Please design the conductor from a pair of cell tabs to a power terminal. There is one at each pole of the module, so 2,400,000 a year.

Datum: centre of the terminal's foot, x outwards. The terminal is a copper post 14 mm square, brazed on at x = 0. At the minus pole the tabs lie level with z = -7, at the plus pole with z = +7. They are 48 mm wide, centred on y = 0, with flats from x = -20 to -5. One tab lies above the conductor and one below, each 0.3 mm thick; they will be cranked to suit and welded ultrasonically, which wants a conductor at least twice as thick as the tab. Plastic ledges grip the back edge at y = ±26, so it must reach x = -22 there. Stay ahead of x = -25, and 2.5 mm clear of another live bar that starts at y = 31.

The current is 120 A through a quick charge; keep it under 3.5 A/mm². The pack is sealed and dry.

I use bare copper strip, 2 mm thick, stamped and bent once. That is well over twice the tab's 0.3 mm, and bare copper suits ultrasonic welding in a dry pack.

The flat leg is 18 mm deep and 56 mm long. It covers the tabs' flats and leaves 4 mm at each end for the ledges. A 22 mm wide upright leads to the terminal. All the current passes there: 120 A over 44 mm² is 2.7 A/mm².

The bend has an inside radius of 2 mm, one thickness, so the copper does not crack. It takes up the lowest 3 mm behind the post, so the brazed face is about 14 x 11 mm, still under 1 A/mm². The upright ends at z = +7, level with the post's top.

The leg is centred on the terminal. Turned over, the same piece therefore meets the tabs at z = +7, and one die serves both poles.

The part in FreeCAD (millimetres):

```python
"""Power busbar. Minus as drawn; turned over, it is plus."""

import math

import FreeCAD as App
import Part
from FreeCAD import Vector

CELL_T = 6.9
GLUE_T = 0.1
PITCH = CELL_T + GLUE_T
BAR_T, BAR_R, BAR_W, BAR_CORNER = 2, 2, 22, 1
LEG_L, LEG_W, BAR_REACH = 56, 18, 22.5  # the leg that the tabs lie on; from its back edge to the terminal's seat
HEEL = BAR_R + BAR_T  # outer radius of a bend
POWER_SQ = 14

leg_from = -LEG_L / 2
leg_to = LEG_L / 2
bottom = -PITCH - BAR_T / 2
top = POWER_SQ / 2

leg = Part.makeBox(LEG_W, leg_to - leg_from, BAR_T, Vector(-BAR_REACH, leg_from, bottom))
leg = leg.makeFillet(BAR_CORNER, [e for e in leg.Edges if e.BoundBox.ZLength > BAR_T / 2])


def at(x, z):
    """Point on the side of the strip."""
    return Vector(x, -BAR_W / 2, z)


def on_bend(radius, angle):
    """Point on the bend, with the angle from +x towards +z."""
    a = math.radians(angle)
    return at(-HEEL + radius * math.cos(a), bottom + HEEL + radius * math.sin(a))


# Section of bent sheet
section = Part.Wire([
    Part.LineSegment(at(-BAR_REACH, bottom), on_bend(HEEL, -90)).toShape(),
    Part.Arc(on_bend(HEEL, -90), on_bend(HEEL, -45), on_bend(HEEL, 0)).toShape(),
    Part.LineSegment(on_bend(HEEL, 0), at(0, top)).toShape(),
    Part.LineSegment(at(0, top), at(-BAR_T, top)).toShape(),
    Part.LineSegment(at(-BAR_T, top), on_bend(BAR_R, 0)).toShape(),
    Part.Arc(on_bend(BAR_R, 0), on_bend(BAR_R, -45), on_bend(BAR_R, -90)).toShape(),
    Part.LineSegment(on_bend(BAR_R, -90), at(-BAR_REACH, bottom + BAR_T)).toShape(),
    Part.LineSegment(at(-BAR_REACH, bottom + BAR_T), at(-BAR_REACH, bottom)).toShape(),
])
strip = Part.Face(section).extrude(Vector(0, BAR_W, 0))

bar = leg.fuse(strip).removeSplitter()
bar = bar.makeFillet(BAR_CORNER, [
    e for e in bar.Edges
    if e.CenterOfMass.z > top - 0.01 and e.BoundBox.XLength > BAR_T / 2 and e.BoundBox.YLength < BAR_T / 2
])

result = bar
Part.show(result)
```
